In each thigh of a six-legged robot this plate links the hip's pivot pin to the knee's, 338 mm apart, on the side without motor torque; it carries about 70 N square to the pins. Taking the hip pin as x = 0, it lies against a spacer 50 mm high from x = 94 to 244, with M5 screws at x = 104, 169 and 234, 15 above and below the centreline, and 3 mm locating pins standing out 1.8 at x = 104 and 234, whose spacing may be 0.14 off. Both pins, 9.95 across with a 30 flange and four M4 screws on a 20 circle, need faces 32 mm further out than the spacer's, and brackets turning on them reach at most 60 mm along the plate from each axis, at least 3 mm inside those faces. Six are needed a year, for dry use.

The two pin faces lie 32 mm outside the spacer's, so the plate needs two cranks. I laser-cut it from 4 mm 5052-H32, which folds well, and make four bends with 4 mm inside radius. The cranks run from 57 to 94 mm from each pin. At 60 mm the sheet has come in by 3 × 32 / 37 = 2.6 mm, so it misses the brackets.

The plate is 50 mm wide, like the spacer, with round ends. Four millimetres also gives the M4 screws nearly six turns of thread, so no nuts are needed inside the joint.

One locating pin enters a 3.05 mm hole. The other enters a slot with 0.5 mm of room each way along the plate, which takes up the 0.14 mm error while still fixing the angle. Both seats are blind, 2.5 mm deep, so the outside stays closed. The M5 holes have clearance, and the pins alone decide the position.

CAD program (FreeCAD, mm):

```python
"""Pivot plate."""

import FreeCAD as App
import Part
from FreeCAD import Vector
from math import atan2, cos, degrees, radians, sin, tan

GAP = 114  # inside the thigh's forks, from this plate's pin faces to the opposite plate
FEMUR = 338
CLEAR = {3: 3.4, 4: 4.5, 5: 5.5, 6: 6.6, 8: 9, 10: 11}
DRILL_POINT = 118
FEMUR_W, CRANK_FROM, CRANK_TO = 50, 57, 94
FEMUR_T = 4  # sheet and inside bend radius
TUBE = 50
CRANK = (GAP - TUBE) / 2
CRANK_ANGLE = degrees(atan2(CRANK, CRANK_TO - CRANK_FROM))
SPACER_PITCH, SPACER_ACROSS = 65, 30  # M5
SPACER_HOLES = [(FEMUR / 2 + k * SPACER_PITCH, w * SPACER_ACROSS / 2) for k in (-1, 0, 1) for w in (1, -1)]
DOWEL_DEPTH = 2.5
DOWEL_HOLES = [(FEMUR / 2 + k * SPACER_PITCH, 0) for k in (-1, 1)]
DOWEL_SEAT, DOWEL_FLOAT = 3.05, 0.5  # a plate slips onto its dowels: a hole toward the hip, and toward the knee a slot with this much more room each way
AXLE_CIRCLE = 20
AXLE_PILOT = 10


def ring(circle, start=0, count=4):
    """Points evenly round a pitch circle."""
    return [(circle / 2 * cos(radians(start + k * 360 / count)), circle / 2 * sin(radians(start + k * 360 / count))) for k in range(count)]


def slot(centre, pitch, width, height):
    """A round-ended bar along x, standing on its centre point."""
    a, r = pitch / 2, width / 2
    p = [centre + Vector(x, y, 0) for x, y in ((-a, -r), (a, -r), (a + r, 0), (a, r), (-a, r), (-a - r, 0))]
    edges = [
        Part.LineSegment(p[0], p[1]).toShape(),
        Part.Arc(p[1], p[2], p[3]).toShape(),
        Part.LineSegment(p[3], p[4]).toShape(),
        Part.Arc(p[4], p[5], p[0]).toShape(),
    ]
    return Part.Face(Part.Wire(edges)).extrude(Vector(0, 0, height))


def femur_plate():
    """Four bends step both ends out; x runs from the lift axis to the knee, and the spacer lies under z = 0."""
    shift, end = FEMUR_T * tan(radians(CRANK_ANGLE / 2)), FEMUR_W  # the strip overhangs the outline that trims it
    inner = [(-end, CRANK), (CRANK_FROM, CRANK), (CRANK_TO, 0), (FEMUR - CRANK_TO, 0), (FEMUR - CRANK_FROM, CRANK), (FEMUR + end, CRANK)]
    outer = [(x + way * shift, z + FEMUR_T) for (x, z), way in zip(inner, (0, 1, 1, -1, -1, 0))]
    points = [Vector(x, -end, z) for x, z in inner + outer[::-1]]
    plate = Part.Face(Part.makePolygon(points + points[:1])).extrude(Vector(0, 2 * end, 0))
    for corners, radius in (((inner[1], inner[4], outer[2], outer[3]), FEMUR_T), ((outer[1], outer[4], inner[2], inner[3]), 2 * FEMUR_T)):
        bends = [e for e in plate.Edges if any(e.CenterOfMass.distanceToPoint(Vector(x, 0, z)) < 0.01 for x, z in corners)]
        plate = plate.makeFillet(radius, bends)
    plate = plate.common(slot(Vector(FEMUR / 2, 0, -FEMUR_T), FEMUR, FEMUR_W, CRANK + 3 * FEMUR_T))

    holes = [Part.makeCylinder(CLEAR[5] / 2, FEMUR_T, Vector(x, y, 0)) for x, y in SPACER_HOLES]
    x, y = DOWEL_HOLES[0]
    holes.append(Part.makeCylinder(DOWEL_SEAT / 2, DOWEL_DEPTH, Vector(x, y, 0)))
    holes.append(Part.makeCone(DOWEL_SEAT / 2, 0, DOWEL_SEAT / 2 / tan(radians(DRILL_POINT / 2)), Vector(x, y, DOWEL_DEPTH)))
    holes.append(slot(Vector(*DOWEL_HOLES[1], 0), 2 * DOWEL_FLOAT, DOWEL_SEAT, DOWEL_DEPTH))
    for hole in holes:
        plate = plate.cut(hole)
    return plate


plate = femur_plate()
for x in (0, FEMUR):
    plate = plate.cut(Part.makeCylinder(AXLE_PILOT / 2, FEMUR_T, Vector(x, 0, CRANK)))
    for dx, dy in ring(AXLE_CIRCLE):
        plate = plate.cut(Part.makeCylinder(4 / 2, FEMUR_T, Vector(x + dx, dy, CRANK)))

result = plate
Part.show(result)
```
